This housing joins a bench vacuum pump to its motor and carries both. Points are (x,y,z) in mm: across, up from the shaft line, and from the pump joint toward the motor.

- Pump, z 0: 44 spigot; M8 at (-15,40), (38,33), (±35,-42); suction 16 at (-36,31); ballast 3 at (36,-7).
- Oil box, z 0: M8 at (±65.5,104), (±65.5,-83); room 110 x 187 about y 8.
- Motor adaptor, z 70: M8 at (±45,104), (±45,-80); Ø5 dowels at (0,108), (0,-84).
- Top: G3/4 inlet seat at (-36,110,25); M18x1 ballast spindle at (36,116,32), seat 44 down; its M5 stop screw ends at (42,85.5,32), filter G1/8 at (36,78,45).
- Base: M8 at (±24,-92,24), (±24,-92,52).
- Side panels: M5 at (±64,8,35); the motor-side fan blows inside.

A 40 coupling hub passes through. Loads: vacuum in the passages, 0.5 bar in the oil box, a 13 kg overhung motor. Oil: 70 °C. Yearly: 3,000.

The passages must hold vacuum, and they run through thick metal. Pressure die casting traps gas there, and a drilling would open the pores. So I gravity die cast the housing in A356 aluminium, with 2 mm of machining stock on the end joints; 3,000 a year repays the die.

The joint wall is 12 mm thick. Behind it the casting is hollow between cheeks of about 9 to 10.5 mm. Solid columns remain round the ports and pump bolts; the bolts' threads are 18 mm deep, more than the wall. The 44 mm spigot bore also lets the 40 mm hub through.

One milled face takes both pump and oil box. Its grooves are 1.5 mm deep, so they squeeze 2 mm O-rings by a quarter round the spigot, both ports and the oil room.

The cheeks are 132 mm wide, which leaves an air channel behind each panel. They stop at z 46, so the fan's air can spread sideways into those channels.

CAD program (build123d, mm):

```python
"""Housing."""

import math
from collections import namedtuple
from build123d import *

AXIS = 110  # shaft over the floor
BODY_W = 150
WAIST_W = 132
CORNER_R = 10
TOP = 116
DRAFT = 1.5
CAST_STOCK = 2
BASE_TOP = 18
BASE_SCREWS = [(x, y) for x in (-28, 0) for y in (-24, 24)]
BOTTOM = BASE_TOP - AXIS
JOINT_X, HOUSING_L, HOUSING_WALL, CHEEK_L = -52, 70, 12, 46
PORT_Y, INLET_Z, BALLAST_Z, INLET_WELL_D, INLET_WELL = 36, 25, 32, 46, 6
REBATE, REBATE_DEPTH = BODY_W / 2 - CORNER_R, 4
PLAQUES, PLAQUE, PLAQUE_DEPTH = [(-32, TOP, 60), (8, TOP, 60)], (18, 11, 2.5), 1
PANEL_SCREW, PANEL_SEAT, PANEL_T, PANEL_GAP = (0, 8, HOUSING_L / 2), 64, 2, 0.3
ROOM = (110, 187)
ROOM_Y = 8
ROOM_R = 5
BOX_RING_OUT = 2.5  # the joint's O-ring lies this far round the room, in a groove of the housing
BOX_SCREWS = [(x, y) for y in (104, -83) for x in (-65.5, 65.5)]
UPPER_BOLTS, LOWER_BOLTS = [(-45, 104), (45, 104)], [(-45, -80), (45, -80)]
ADAPTOR_DOWELS = [(0, 108), (0, -84)]
SMALL_DOWEL = (5, 16)
BORE = 80
ROTOR_D = 66
OFFSET = (BORE - ROTOR_D) / 2
SPIGOT_D = 44
TIE_BOLTS = [(-15, 40), (38, 33), (-35, -42), (35, -42)]
SUCTION = (-PORT_Y, 31)
SUCTION_D = 16
BALLAST_PORT = (PORT_Y, -OFFSET)
SEAT_D = 3
G34, G14, G18 = 26.44, 13.16, 9.73  # pipe threads G3/4, G1/4 and G1/8
THREADS = {4: (0.7, 3.3), 5: (0.8, 4.2), 6: (1, 5), 8: (1.25, 6.8), 18: (1, 17), G18: (0.907, 8.8), G14: (1.337, 11.8), G34: (1.814, 24.5)}  # pitch, core
RING_SEAT = 32
RING_DEPTH = 1.5
SCREEN_DEPTH = 27
LAND_D = 20
LAND_DEPTH = 12
SPINDLE_M = 18
BALLAST_SEAT = 44
COLLAR_TOP = 5 - BALLAST_SEAT
BALLAST_LIFT, STOP_SCREW, STOP_SEAT = 6, (5, 16), 58  # after six turns the collar meets the stop screw's tip
UP = (Align.CENTER, Align.CENTER, Align.MIN)
WAYS = {"+X": (1, 0, 0), "-X": (-1, 0, 0), "+Y": (0, 1, 0), "-Y": (0, -1, 0), "+Z": (0, 0, 1), "-Z": (0, 0, -1)}
DRILL_POINT, LEAD_IN = 140, 30


def tan(degrees):
    return math.tan(math.radians(degrees))


def side(way, level):
    """The plane at that coordinate, looking that way."""
    return Plane(Vector(WAYS["+" + way[1]]) * level, x_dir=WAYS["+Y" if way[1] == "X" else "+X"], z_dir=WAYS[way])


def on(plane, points):
    """Points of a piece as they fall on a plane."""
    return [tuple(plane.to_local_coords(Vector(p)))[:2] for p in points]


Holes = namedtuple("Holes", "kind d depth at")
Machined = namedtuple("Machined", "way level holes")
CENTRE, GROOVE_W = [(0, 0)], 3
INLET, BALLAST = (-PORT_Y, TOP, INLET_Z), (PORT_Y, TOP, BALLAST_Z)
BALLAST_AIR = (PORT_Y, TOP - BALLAST_SEAT + 6)
FILTER_SEAT = CHEEK_L - 1
BALLAST_STOP = (STOP_SEAT, TOP + COLLAR_TOP + BALLAST_LIFT + STOP_SCREW[0] / 2, BALLAST_Z)
PORT_CORES = [(INLET, 22, SCREEN_DEPTH - 2), (INLET, 16, TOP - SUCTION[1] + 5), (BALLAST, 14, BALLAST_SEAT - 2)]
FACE_RINGS = {"Spigot ring": (48, (0, 0)), "Suction ring": (19, SUCTION), "Check ring": (10, BALLAST_PORT)}
DOWEL_HOLES = Holes("ream", SMALL_DOWEL[0], SMALL_DOWEL[1] / 2 + 0.5, ADAPTOR_DOWELS)
STOP_HOLES = [Holes("flat", 10, BODY_W / 2 - STOP_SEAT, [BALLAST_STOP]), Holes("tap", STOP_SCREW[0], 33, [BALLAST_STOP])]
HOUSING_FACES = [
    Machined("+Z", HOUSING_L, [
        Holes("tap", 8, 21, UPPER_BOLTS + LOWER_BOLTS), DOWEL_HOLES,
        Holes("flat", 16, HOUSING_L - FILTER_SEAT, [BALLAST_AIR]), Holes("tap", G18, 33, [BALLAST_AIR])]),
    Machined("-Z", 0, [
        Holes("ream", SPIGOT_D, HOUSING_WALL + 3, CENTRE), Holes("tap", 8, 18, TIE_BOLTS), Holes("tap", 8, 22, BOX_SCREWS),
        Holes("drill", SUCTION_D, INLET_Z, [SUCTION]), Holes("drill", SEAT_D, BALLAST_Z - 3, [BALLAST_PORT]),
        *[Holes("groove", bore + 2, RING_DEPTH, [at]) for bore, at in FACE_RINGS.values()]]),
    Machined("-Y", BOTTOM, [Holes("tap", 8, 24, [(y, 0, x - JOINT_X) for x, y in BASE_SCREWS])]),
    Machined("+Y", TOP, [
        Holes("flat", INLET_WELL_D, INLET_WELL, [INLET]), Holes("flat", RING_SEAT, INLET_WELL + RING_DEPTH, [INLET]),
        Holes("flat", THREADS[G34][1], SCREEN_DEPTH, [INLET]), Holes("flat", THREADS[SPINDLE_M][1], BALLAST_SEAT, [BALLAST]),
        Holes("ream", LAND_D, LAND_DEPTH, [BALLAST]), Holes("lead", LAND_D, 1, [BALLAST]),
        Holes("drill", 18, TOP - SUCTION[1] + 9, [INLET]), Holes("drill", 10, TOP - BALLAST_PORT[1] + 2, [BALLAST]),
        Holes("tap", G34, 22, [INLET]), Holes("tap", SPINDLE_M, 26.5, [BALLAST])]),
    *[Machined(way, s * BODY_W / 2, [Holes("flat", 16, BODY_W / 2 - PANEL_SEAT, [PANEL_SCREW]), Holes("tap", 5, 21, [PANEL_SCREW]), *more])
      for way, s, more in (("+X", 1, STOP_HOLES), ("-X", -1, []))]]


def core_hole(holes, face):
    """The drilling that goes before a tap or reamer, unless the face has one of that size."""
    if holes.kind == "ream" and holes.d <= 8:
        return [holes._replace(kind="drill", d=holes.d - 0.2, depth=holes.depth + 1)]
    if holes.kind == "tap" and all(other.d != THREADS[holes.d][1] for other in face.holes):
        pitch, core = THREADS[holes.d]
        return [holes._replace(kind="drill", d=core, depth=holes.depth + 3 * pitch)]
    return []


def machine(faces):
    """Faces the piece that is being built, and cuts each face's holes."""
    for face in faces:
        plane = side(face.way, face.level)
        with Locations(plane):
            Box(600, 600, 50, align=UP, mode=Mode.SUBTRACT)
            for kind, d, depth, at in [h for holes in face.holes for h in core_hole(holes, face) + [holes]]:
                inner, outer = ((d - GROOVE_W) / 2, (d + GROOVE_W) / 2) if kind == "groove" else (0, d / 2)
                point = outer / tan(DRILL_POINT / 2) * (kind == "drill")
                hole = turned((inner, 0), (inner, -depth - point), (outer, -depth), (outer + depth * tan(LEAD_IN) * (kind == "lead"), 0))
                with Locations(*on(plane, at)):
                    add(hole, mode=Mode.SUBTRACT)


def turned(*profile):
    """A profile of (radius, z), turned about z."""
    return Solid.revolve(Face(Wire.make_polygon([(r, 0, z) for r, z in profile])), 360, Axis.Z)


def pad(plane, at, size, height, radius=0, taper=DRAFT):
    """Drafted bosses (size: a diameter) or blocks with round corners (size: two sides) that stand on a plane."""
    with BuildPart() as pads:
        with BuildSketch(plane):
            with Locations(*on(plane, at)):
                RectangleRounded(*size, radius) if radius else Circle(size / 2)
        extrude(amount=height, taper=taper)
    return pads.part


def corners(sketch):
    """The vertices of a sketch at which its outline kinks."""
    def kinks(vertex):
        a, b = [edge % end for edge in sketch.edges() for end in (0, 1) if (edge @ end - Vector(vertex)).length < 1e-4]
        return a.cross(b).length > 0.1
    return sketch.vertices().filter_by(kinks)


def box_ring_path():
    return Pos(0, ROOM_Y) * Face.make_rect(*[v - 2 * ROOM_R for v in ROOM]).outer_wire().offset_2d(ROOM_R + BOX_RING_OUT)


def housing_casting():
    back, long = side("+Z", -CAST_STOCK), HOUSING_L + 2 * CAST_STOCK
    ear_w, middle = BODY_W - 2 * (PANEL_T + PANEL_GAP), (TOP + BOTTOM) / 2
    with BuildPart() as housing:  # behind the panels
        add(pad(back, [(0, middle)], (WAIST_W, 190), CHEEK_L + CAST_STOCK, 4))
        with BuildSketch(side("-Z", CHEEK_L)) as room:  # for the coupling, between the cheeks and the port columns
            with Locations((0, -middle)):
                Rectangle(WAIST_W - 20, 176)
            with Locations((-PORT_Y - 6, -SUCTION[1] + 16)):
                Rectangle(44, 100, align=(Align.CENTER, Align.MAX), mode=Mode.SUBTRACT)
            with Locations((PORT_Y, -BALLAST_PORT[1] + 10)):
                Rectangle(24, 130, align=(Align.CENTER, Align.MAX), mode=Mode.SUBTRACT)
            with Locations((STOP_SEAT, -BALLAST_STOP[1] + 9)):
                Rectangle(24, 40, align=(Align.CENTER, Align.MAX), mode=Mode.SUBTRACT)
            for x, y in [TIE_BOLTS[0], *TIE_BOLTS[2:], (PORT_Y, PANEL_SCREW[1])]:
                with Locations((x + math.copysign(12, x), -y)):
                    SlotOverall(42, 18, mode=Mode.SUBTRACT)
            fillet(corners(room), 3.4)
        extrude(amount=CHEEK_L - HOUSING_WALL, taper=DRAFT, mode=Mode.SUBTRACT)
        fillet(housing.edges().filter_by_position(Axis.Z, HOUSING_WALL - 0.01, HOUSING_WALL + 0.01), 2)
        add(pad(back, [(0, TOP - PANEL_T - PANEL_GAP - 10)], (ear_w, 20), long, CORNER_R - PANEL_T - PANEL_GAP))  # upper ears
        add(pad(back, [(0, TOP - 6)], (2 * REBATE + 5, 19), long, 3))  # deck
        add(pad(back, [(0, BOTTOM + 9)], (ear_w, 25), long, 4))  # foot
        for at, d, depth in PORT_CORES:
            add(pad(side("-Y", TOP + 5), [at], d, depth + 5, taper=1), mode=Mode.SUBTRACT)
    return housing.part


with BuildPart() as housing:
    add(housing_casting())
    machine(HOUSING_FACES)
    with BuildSketch():
        trace(box_ring_path().edges(), GROOVE_W)
    extrude(amount=RING_DEPTH, dir=WAYS["+Z"], mode=Mode.SUBTRACT)
    with Locations((0, TOP, HOUSING_L / 2)), GridLocations(2 * REBATE + 20, 1, 2, 1):  # rebates for the panels' lips
        Box(20, 2 * REBATE_DEPTH, HOUSING_L, mode=Mode.SUBTRACT)
    add(pad(side("-Y", TOP), PLAQUES, PLAQUE[:2], PLAQUE_DEPTH, PLAQUE[2], 0), mode=Mode.SUBTRACT)  # sunk fields for the ports' symbols

result = housing.part
```
